Every road wheel and approach wheel on a tracked robot turns on a live axle. This part holds the axle's two bearings in the swinging arm. 560 are needed a year.

Positions are from the arm's mid-plane, the same on both sides.

- Two 8 mm steel arm plates, inner faces at 25 mm, with 48.4 mm holes. The joint is permanent.
- Sealed ball bearings, 20 × 42 × 12 mm, with their outer faces at 55 mm. One must locate the axle endwise; the other must be free to shift.
- A wheel disc at each end has a 41 mm hub that starts at 56 mm. The disc's web stands at 65 mm.
- Load: up to 5.5 kN across the axle, shared by both bearings.
- Mud and water reach the ends, so the bearings need some shelter.

It must weld to the arm and then hold two bearings in line, so I turn it from thick-walled S355 tube and bore the seats after welding.

The outside is 48 mm, with a 50 mm collar between the plates. The collar is 50 mm long and sets their spacing.

One seat is 41.98 mm, tight on its bearing, and locates the axle. The other is 42.02 mm and 0.4 mm deeper, so that bearing can shift. Between them a 37 mm bore leaves 2.5 mm shoulders.

The tube is 118 mm long and reaches 4 mm past each bearing. The wheel's 41 mm hub turns inside that mouth with 0.5 mm round it. Filled with grease, the gap keeps mud off the bearing's own seal. The disc's web still clears the end by 6 mm.

The wall at the seats is 3 mm. Each bearing's 2.75 kN acts 16 mm outside the plate, where the wall is 5.5 mm, which gives about 6 MPa.

CAD program (CadQuery, mm):

```python
"""Hub tube."""

import cadquery as cq

WHEEL_U = 55
HUB_U = WHEEL_U + 4
END_FLOAT = 0.4
BEARINGS = {"6004": (20, 42, 12, 27), "6205": (25, 52, 15, 33.6), "6208": (40, 80, 18, 54)}  # bore, outside, width, inner ring
ARM_U = 25
PRESS = 0.02
HUB_D = 48
EDGE = 0.5


def housing(d, collar, half, bearing):
    """A tube with a collar between two plates. The inner bearing's seat (N7) locates the axle; in the outer one (G7, and deeper) the bearing floats."""
    _, outside, width, _ = BEARINGS[bearing]
    ring = cq.Workplane("XY").circle(collar / 2).extrude(half, both=True).faces("|Z").edges().chamfer(EDGE)
    seat = HUB_U - WHEEL_U + width
    return (
        cq.Workplane("XY")
        .circle(d / 2)
        .extrude(HUB_U, both=True)
        .union(ring)
        .faces(">Z")
        .workplane()
        .hole(outside - 5)
        .faces("<Z")
        .workplane()
        .hole(outside - PRESS, seat)
        .faces(">Z")
        .workplane()
        .hole(outside + PRESS, seat + END_FLOAT)
        # every corner that stands out is broken
        .edges("%CIRCLE")
        .edges(cq.selectors.RadiusNthSelector(0))
        .chamfer(EDGE)
        .faces("<Z or >Z")
        .edges()
        .chamfer(EDGE)
    )


result = housing(HUB_D, HUB_D + 2, ARM_U, "6004")
```
